20,000 of these a year, four to a pump. Each one rolls along an elastomer tube and squeezes it shut against a curved track.

The roller's axis is 10.1 mm from the pump's shaft. At the roller's mid-length the track's radius is 16.08 mm, and it widens toward the front by 0.6° a side. The gap between them there must be 1.38 mm, the same along the whole length. The tube is 4.5 mm across and about 7 mm wide when flat. On the inner side, a flat hub face is 5.2 mm from the shaft.

It turns on a 3 mm pin through two ball bearings, 3 x 7 x 3 mm, one at each end. Between the carrier's cheeks there is 13.75 mm, which also has to hold a 0.3 mm shim at each end. A jam can put 87 N on it, from the gearmotor's 0.88 N m at 10.1 mm. Expect about 1,300 rpm, and water, ethanol or bleach now and then, when a tube splits.

The gap fixes the diameter: 2 x (16.08 - 1.38 - 10.1) = 9.2 mm at mid-length. That leaves at least 0.2 mm to the hub. The running face leans 0.6° like the track, so the gap stays even, and this lean is also the mould's draft.

I injection-mould it in acetal, which runs smoothly and takes a press fit. It does not stand up to bleach: after such a spill the rollers must be rinsed with water at once, and any that turn chalky, crack or run rough must be changed with their bearings. The mould parts at the end of the running face, so no seam touches the tube, and the gate is on the rear end.

The length is 12.8 mm. With two shims that makes 13.4 mm, with about 0.35 mm of end play. The bearing seats are 6.92 mm across and 3 mm deep, a press of 0.08 mm or 1.2% strain, under a wall of about 1.1 mm. Between them the bore narrows to 5.6 mm and leaves a shoulder for each outer ring. Small 0.2 mm chamfers lead the bearings in and spare the tube.

The model, in CadQuery:

```python
"""Roller. Its draft runs parallel to the track's, so the tube is closed evenly; the wide end, at +z, is the front, and the gate's mark is on the rear end. z = 0 is at mid-length."""

from math import radians, tan
import cadquery as cq

FINE_DRAFT = 0.6
ROLLER_D, ROLLER_L, ROLLER_EDGE = 9.2, 12.8, 0.2  # the gap to the track is 1.38: 0.8 of the tube's two walls
BEARING_W = 3
ROLLER_SEAT = 6.92
ROLLER_BORE = 5.6


def spread(depth, angle):
    """How much a drafted size grows across, over that depth."""
    return 2 * depth * tan(radians(angle))


end, lean, seat, bore = ROLLER_L / 2, spread(ROLLER_L / 2, FINE_DRAFT) / 2, ROLLER_SEAT / 2, ROLLER_BORE / 2
half = (
    cq.Sketch()
    .polygon([
        (seat, -end), (ROLLER_D / 2 - lean, -end), (ROLLER_D / 2 + lean, end), (seat, end), (seat, end - BEARING_W),
        (bore + 2 * lean, end - BEARING_W), (bore, BEARING_W - end), (seat, BEARING_W - end), (seat, -end),
    ])
    .vertices("<Y or >Y")
    .chamfer(ROLLER_EDGE)
    .reset()
)
roller = cq.Workplane("XZ").placeSketch(half).revolve(360, (0, 0, 0), (0, 1, 0))

result = roller
```
